- Closes the lower end of a hollow square column on a robot's tool flange, and carries a torch arm below.
- Datum: the column's axis, x toward the torch.
- Column: 60 x 60 mm, corners R10. Four M6 x 130 screws on Ø50, at 45° to x, come from below, pass 120 mm of column and plate, and must enter the flange by 7 mm. Two Ø4 dowels, fast in the column, stick out 6 mm at y = ±24.
- Torch arm: 44 x 20 mm end face. Two M6 x 20 screws at x = ±11, heads inside the column, enter it 10 mm. Two Ø4 dowels, fast in the arm, stick out 6 mm at (17.5, 5) and (−17.5, −5).
- It must come apart by hand once the screws are out.
- Load: 80 N at the torch's tip, about 290 mm below.
- Yearly need: 4,000.

Screw lengths settle the thickness. M6 x 20 with 10 mm in the arm leaves 10 mm for this plate. The long screws have 130 − 120 − 7 = 3 mm left under their heads, so they sit in counterbores 7 mm deep, Ø11. That floor is thin, but the column stands right behind it, so it is squeezed and not bent.

Four dowels in tight holes would often not fit. For each pair I ream one hole to 4.03 and make the other a slot of that width, 1 mm longer, pointing at its partner. The pitch may then stray, while the angle stays true. Nothing is pressed into this plate, so it pulls off by hand.

The hardest load is sideways: 80 N × 0.29 m = 23 N m tips the arm over the edge of its 20 mm wide face, so its two screws together pull with 23 / 0.01 = 2.3 kN, which is little for M6. A 60 x 60 outline with R10 corners matches the column and is laser cut from 6061-T6, then drilled, counterbored and slotted.

The model, in CadQuery:

```python
"""Holder foot."""

import math
import cadquery as cq

PILOT = 0.03  # clearance on diameter, of the dowels in this plate
CLEARANCE = {6: 6.6}
ISO = dict(circle=25, m=6)  # ISO 9409-1-50-4-M6
HOLDER = dict(w=60, corner=10, foot=10)
HOLDER_DOWEL = dict(d=4, slot=1, column=24, arm=(17.5, 5))  # two at each of the holder's seams
ARM = dict(screws=11)
TIE_SINK = 7


def dowel_slot(body, x, y):
    """The second dowel of a pair slides in a slot that points at the first, so that their pitch may stray."""
    d = HOLDER_DOWEL["d"] + PILOT
    return (
        body.faces(">Z").workplane(origin=(0, 0, 0))
        .center(x, y)
        .slot2D(HOLDER_DOWEL["slot"] + d, d, math.degrees(math.atan2(y, x)))
        .cutThruAll()
    )


column_dowel = (0, HOLDER_DOWEL["column"])
arm_dowel = HOLDER_DOWEL["arm"]

foot = (
    cq.Workplane("XY")
    .rect(HOLDER["w"], HOLDER["w"])
    .extrude(HOLDER["foot"])
    .edges("|Z")
    .fillet(HOLDER["corner"])
)

# From below: the tie screws with their counterbores, the arm's two screws, and the dowels of column and arm.
foot = (
    foot.faces("<Z").workplane(origin=(0, 0, 0))
    .polarArray(ISO["circle"], 45, 360, 4)
    .cboreHole(CLEARANCE[ISO["m"]], 11, TIE_SINK)
)
foot = (
    foot.faces(">Z").workplane(origin=(0, 0, 0))
    .pushPoints([(ARM["screws"], 0), (-ARM["screws"], 0)])
    .hole(CLEARANCE[6])
)
foot = (
    foot.faces(">Z").workplane(origin=(0, 0, 0))
    .pushPoints([column_dowel, arm_dowel])
    .hole(HOLDER_DOWEL["d"] + PILOT)
)
for x, y in (column_dowel, arm_dowel):
    foot = dowel_slot(foot, -x, -y)

result = foot
```
